- A hoist sets this benchtop machine in place. The part links the welded steel frame to the lifting eye.
- Load: the whole machine, 210 kg at most, so 2060 N straight up.
- Datum: the axis of the cylindrical hood, 460 mm outside diameter, 2.5 mm wall.
- Frame: two upright 5 mm plates, 250 mm apart inside, midway about the axis. Their tops are 174 mm above it.
- Eye bolt: M10, thread 20 mm long, collar 20 mm across. It sits on the centreline, 230 mm above the axis, level with the hood's outside.
- The hood is lowered over the finished frame, which may stray 3 mm. The opening in the hood should stay small, since stray light spoils the picture.
- The light to the screen passes below, 301 mm across and centred on the axis. It must not be cut.
- 200 a year.

The yoke has to carry 2060 N across a 250 mm gap, over a round beam of light and out through the hood. It is cut by laser from 20 mm S235 plate, welded between the two uprights, and tapped in its upper edge.

The eye's 20 mm collar bears fully on a tip of 20 × 28 mm, and the M10 thread is 22 mm deep for a 20 mm screw. Only this narrow neck passes the hood, so the opening there can be small.

The underside rises from 140 mm at the ends to 160 mm in the middle. That follows the light and stays 9 mm clear of it, while the ends keep 28 mm of depth for their welds.

As a beam resting on its ends, it is stressed most about 40 mm from the middle, where it is 32.6 mm deep: 1030 × 85/(20 × 32.6²/6) = 25 MPa, about a tenth of the steel's yield.

The part in CadQuery (millimetres):

```python
"""Lifting yoke."""

import cadquery as cq

PITCH = 1.5
WEB_Y = 125
HOOD_R = 230
YOKE_TIP = (20, 28)

thickness, neck = YOKE_TIP
thread, depth = 10, 22
half = [(45, 160), (85, 140), (WEB_Y, 140), (WEB_Y, 168), (neck / 2, 200), (neck / 2, HOOD_R)]

part = (
    cq.Workplane("YZ")
    .polyline(half + [(-y, z) for y, z in half[::-1]])
    .close()
    .extrude(thickness / 2, both=True)
)
part = part.edges("|X").edges(cq.selectors.BoxSelector((-1, -46, 159), (1, 46, 161))).fillet(30)
part = part.edges("|X").edges(cq.selectors.BoxSelector((-1, -15, 199), (1, 15, 201))).fillet(10)

# A thread to depth, drilled three pitches further.
part = (
    part.faces(">Z")
    .workplane(origin=(0, 0, HOOD_R))
    .cboreHole(thread - PITCH, thread, depth, depth + 3 * PITCH)
)

result = part
```
